Inside a robot's body, loose cables and hands must be kept off the drive wheel's tread. We need a cover over each wheel, 400 a year.

Measure height from the floor plate, fore and aft from the axle, and sideways from the robot's middle. The tyre is 150 mm in diameter and lies from 172 to 212 sideways, its axle 33 mm up. Its suspension carries it 9.6 up and 5.6 forward, or 10.5 down and 3.6 aft. A spring passes alongside, reaching 174. The shell's inner face is at 228.5, and a shell tab stands 108 mm ahead of the axle.

The plate has M4 threads 97 mm fore and aft, at 184 and 210. From 66 up, the outer side will be closed by a welded-in plate 1.5 mm thick; below that, the wheel's hub stands out to 223. The only load is a hand's push.

A hand's push asks little, so this is 1.5 mm DC01: laser cut, feet bent first, then the arch rolled, and powder coated once the side plate is welded in.

The arch follows the wheel's path, not its resting place. Its inside radius is 84 mm, centred 42 mm above the plate and so 9 mm above the resting axle. With the wheel fully up, its centre is 5.7 mm from the arch's, which leaves 84 - 75 - 5.7 = 3.3 mm. Below the arch, straight legs run down to the feet.

It is 42 mm wide, from 176 to 218. The inner edge stays 2 mm off the spring, at the price of 4 mm of tread left bare on that side. The outer edge stands 6 mm past the tyre, so a 1.5 mm side plate fits in with 4.5 mm to spare.

The feet reach 105 mm from the axle, end 3 mm short of the shell's tab, and hold the four screws.

The part in build123d (millimetres):

```python
"""Wheel guard; y = 0 is its own middle, 197 mm from the robot's."""

import math
from build123d import *

SHEET, BEND_R = 1.5, 1.5  # thickness, and inside radius of the bends
CLEAR = {3: 3.4, 4: 4.5, 5: 5.5, 6: 6.6}  # ISO 273 medium
GUARD_R = 84
GUARD_UP = 42
GUARD_W = 42
GUARD_FOOT = 21
GUARD_HOLES = (194, 26)

with BuildPart() as part:
    with BuildSketch(Plane.XZ) as section:
        Rectangle(2 * (GUARD_R + GUARD_FOOT), SHEET, align=(Align.CENTER, Align.MIN))
        for r, mode in ((GUARD_R + SHEET, Mode.ADD), (GUARD_R, Mode.SUBTRACT)):
            with BuildLine():
                Polyline((-r, GUARD_UP), (-r, 0), (r, 0), (r, GUARD_UP))
                ThreePointArc((r, GUARD_UP), (0, GUARD_UP + r), (-r, GUARD_UP))
            make_face(mode=mode)
        for x, y, r in ((GUARD_R, 0, BEND_R + SHEET), (GUARD_R + SHEET, SHEET, BEND_R)):
            fillet([v for v in section.vertices() if math.dist((abs(v.X), v.Y), (x, y)) < 0.01], r)
    extrude(amount=GUARD_W / 2, both=True)
    with GridLocations(*GUARD_HOLES, 2, 2):
        Hole(CLEAR[4] / 2)

result = part.part
```
